A block plane has a sliding piece of sole ahead of its blade, which sets the gap where the shaving enters. Design that piece. Heights are from the sole, lengths from the axis of its clamping stud.

1. It slides 4.5 mm in a cast-iron recess 43.8 mm wide, whose ceiling is 3 mm above the sole.
2. The blade's edge lies 25.7 to 21.2 mm behind the stud as the plate slides. The gap must close to 0.5 mm and open to 4 mm.
3. A 1/4-20 stud comes down through an 11.5 mm wide slot in the toe, to 4.7 mm above the sole, and draws the plate up. The lever that it clamps rests on the toe at 11.5 mm.
4. The toe's front is an arc of 62 mm radius. Its middle lies 19.8 to 24.3 mm ahead of the stud as the plate slides back.
5. It must lie flush with the surrounding sole within 0.05 mm and wear like it.
6. 20,000 a year.

The plate is cast iron, like the sole round it, so the two can be ground together in one pass and wear alike. It is sand cast, then milled and tapped.

It is 43.6 mm wide, which leaves 0.2 mm of play in the recess. The recess does the guiding, because the 10.6 mm boss has 0.45 mm to spare on each side of its slot. The rear edge stands 20.9 mm behind the stud, so the gap runs from 0.3 to 4.8 mm.

The boss rises to 11.2 mm and gives the stud about 5.7 mm of full thread. It stops 0.3 mm short of the lever, so the stud always pulls the plate against its ceiling. The tapped hole is blind, and its full bore ends 2.4 mm above the sole. The point of an ordinary 5.1 mm tap drill goes 1.5 mm deeper and stops at 0.9 mm. With the full bore itself taken down to 0.9 mm, the point would break through the sole by 0.6 mm. The bore leaves 2.3 mm under the stud for the lead of a bottoming tap. The front follows the toe's 62 mm arc. It stands 21.8 mm ahead of the stud, so it runs from 2 mm beyond the toe with the mouth open to 2.5 mm short of it with the mouth closed.

CAD program (OpenSCAD, mm):

```openscad
// Mouth plate.

$fn = 96;

STUD_THREAD = 6.35;
END_R = 62;
KNOB_Y = 21.2;
PLATE_W = 43.6;
PLATE_T = 3;
PLATE_FRONT = -0.6;
PLATE_REAR = 42.1;
PLATE_BOSS_D = 10.6;
PLATE_BOSS_TOP = 11.2;
STUD_HOLE = 2.4;  // the full bore ends here; the tap drill's point goes 1.5 deeper
eps = 0.01;

module plate_plan() {
    front = PLATE_FRONT - KNOB_Y;
    rear = PLATE_REAR - KNOB_Y;
    intersection() {
        translate([-PLATE_W / 2, front - eps])
            square([PLATE_W, rear - front + eps]);
        translate([0, front + END_R])
            circle(r = END_R, $fn = 360);
    }
}

// tapped boss
module boss() {
    cylinder(d = PLATE_BOSS_D, h = PLATE_BOSS_TOP);
}

module plate() {
    difference() {
        union() {
            linear_extrude(PLATE_T) plate_plan();
            boss();
        }
        translate([0, 0, STUD_HOLE])
            cylinder(d = STUD_THREAD, h = PLATE_BOSS_TOP - STUD_HOLE + eps);
    }
}

plate();
```
